- Closes a service opening in the hub of a robot's arm. Behind it are cables and the screws that hold the next joint.
- Datum: the hub's axis, with the flat side of the opening upward.
- It lies in a pocket 10 mm deep, of 62.5 mm radius, cut off by a flat 48.5 mm above the axis.
- The opening in the pocket's floor has a 49 mm radius and a flat at 43 mm.
- Three M3 threads are on a 55.5 mm radius, at 30°, 150° and 270° from the right.
- A 1 mm rubber gasket goes underneath, squeezed to 0.8 mm.
- Splashes and welding dust, IP54; no load.
- One per robot, 400 robots a year; taken off only for service.

Nothing pushes on this cap, so it only has to stay flat enough to press a gasket. A flat 1.5 mm sheet of 5052-H32 doesn't rust if the paint is scratched, but it can't press the rubber gasket all round. Squeezing a 4 mm wide strip of rubber by a fifth takes about 4 N per mm of length, and that would bow the sheet by nearly 5 mm between two screws 96 mm apart. The rubber therefore stays loose along the flat, where dust and splashes can get in. The gasket's designer is asked to make it of soft closed-cell EPDM foam instead, 3 mm thick and squeezed to 2 mm, which needs only about a twentieth of that force. The foam bows the sheet by about 0.25 mm along the flat, and by about 0.75 mm on the arcs, where it is three times as wide. Both are less than the 1 mm squeeze, so the foam stays pressed all round. Each screw gets an aluminium spacer, 2 mm long and 6 mm across, for which the foam needs a 6 mm hole; without it the screw would crush the foam flat. Through spacer and sheet, an M3 x 8 screw reaches 4.5 mm into its thread. The model doesn't have the foam gasket or the spacers yet, only the sheet; until both are added, the cap misses IP54 along the flat. The cap is laser cut in one pass, holes included, with no bends.

The outline follows the pocket with 1.5 mm of play: 61 mm radius and a flat at 47 mm. That leaves 12 mm of overlap round the opening and 4 mm along the flat, which is the narrowest place for the gasket. The flat also means that the cap goes in only one way round.

Three 3.4 mm holes match the threads, with nearly 4 mm of metal outside each. Foam gasket, sheet and button heads together stand about 5 mm high, well below the pocket's rim.

CAD program (build123d, mm):

```python
"""Elbow cap."""

import math
from build123d import *

CLEARANCE = {3: 3.4, 4: 4.5, 5: 5.5, 6: 6.6, 8: 9, 10: 11, 12: 13.5}
SUBTRACT = Mode.SUBTRACT


def polar(r, angle, at=(0, 0)):
    return at[0] + r * math.cos(math.radians(angle)), at[1] + r * math.sin(math.radians(angle))


LOWER_POCKET, UPPER_POCKET = (58, 53, -96.5), (62, 48, -110)  # nominal radius, nominal flat from the axis, floor; the pockets are cast 0.5 mm larger all round
CAP_SHEET = 1.5  # presses a foam gasket, but is too thin for solid rubber
SHOULDER_CAP_SPOTS = [(0, 0)]


def flatted_flat(radius, flat):
    with BuildSketch() as face:
        Circle(radius)
        with Locations((0, flat)):
            Rectangle(2 * radius, radius, align=(Align.CENTER, Align.MIN), mode=SUBTRACT)
    return face.sketch.faces()[0]


def cap_flat(upper):
    """A hub's cap, as seen from outside, with +y toward the pocket's flat."""
    radius, flat, _ = UPPER_POCKET if upper else LOWER_POCKET
    with BuildSketch() as cap:
        add(flatted_flat(radius - 1, flat - 1))
        with Locations(*([polar(55.5, a + 180) for a in (-30, 90, 210)] if upper else SHOULDER_CAP_SPOTS)):
            Circle(CLEARANCE[3] / 2, mode=SUBTRACT)
    return cap.sketch.faces()[0]


face = cap_flat(True)
thickness = CAP_SHEET

with BuildPart() as piece:
    extrude(face, amount=thickness, dir=(0, 0, 1))

result = piece.part
```
